A vacuum duct made of 3 mm mild steel needs a stub for its suction hose. The hose is wire-reinforced rubber with a 63 mm bore, and a worm-drive clip holds it. Its end stops 10 mm short of the duct's side wall, and it needs 30 mm of grip. The hole in the wall is 57 mm across.

The stub carries 0.2 bar of vacuum and the weight of a short hose, and the hose is pulled off now and then for cleaning. We build 120 machines a year with one each.

The hose sets the outside at 63 mm. A 3 mm wall then gives a 57 mm bore, level with the hole in the duct, so there is no step to collect dust. It also matches the duct's own wall, so both sides of the weld heat alike.

S235 tube will do, but 63 x 3 is not a usual stock size in steel. We take 63.5 x 3.2, saw it to 41 mm and turn the outside down to 63, which leaves a bore of 57.1 and a wall of 2.95. A square edge at the hose's end of the stub would cut the rubber each time the hose is pushed back on, so that end has a 1 mm chamfer on the outside, turned in the same setting. The chamfer doesn't grip, and a stub of 40 mm would leave only 29 that does, so it is 41 long. Of that length 30 grips the hose behind the chamfer, and 10 stays bare between hose and duct for the weld bead. There is no bead or barb on the end: vacuum draws the hose onto the stub, and the clip does the rest. The stub is welded and painted together with the duct.

The model, in FreeCAD:

```python
"""Manifold spigot."""

import FreeCAD as App
import Part
from FreeCAD import Vector

MANIFOLD_TUBE = (200, 100, 3)
MAIN_D = 63
PIPE_WALL = 3
BLOWER_Y = 190
FILTER_L = 300
SPIGOT_L = 30
HOSE_CHAMFER = 1  # leads the hose on; it adds to the length, as it doesn't grip

MANIFOLD_SPIGOT_L = FILTER_L + SPIGOT_L - BLOWER_Y - MANIFOLD_TUBE[0] / 2 + HOSE_CHAMFER
outside = MAIN_D
bore = MAIN_D - 2 * PIPE_WALL
length = MANIFOLD_SPIGOT_L

part = Part.makeCylinder(outside / 2, length)
end = [e for e in part.Edges if e.CenterOfMass.z > length - 0.01]
part = part.makeChamfer(HOSE_CHAMFER, end)  # the hose's end; the other is welded to the duct
part = part.cut(Part.makeCylinder(bore / 2, length))

result = part
Part.show(result)
```
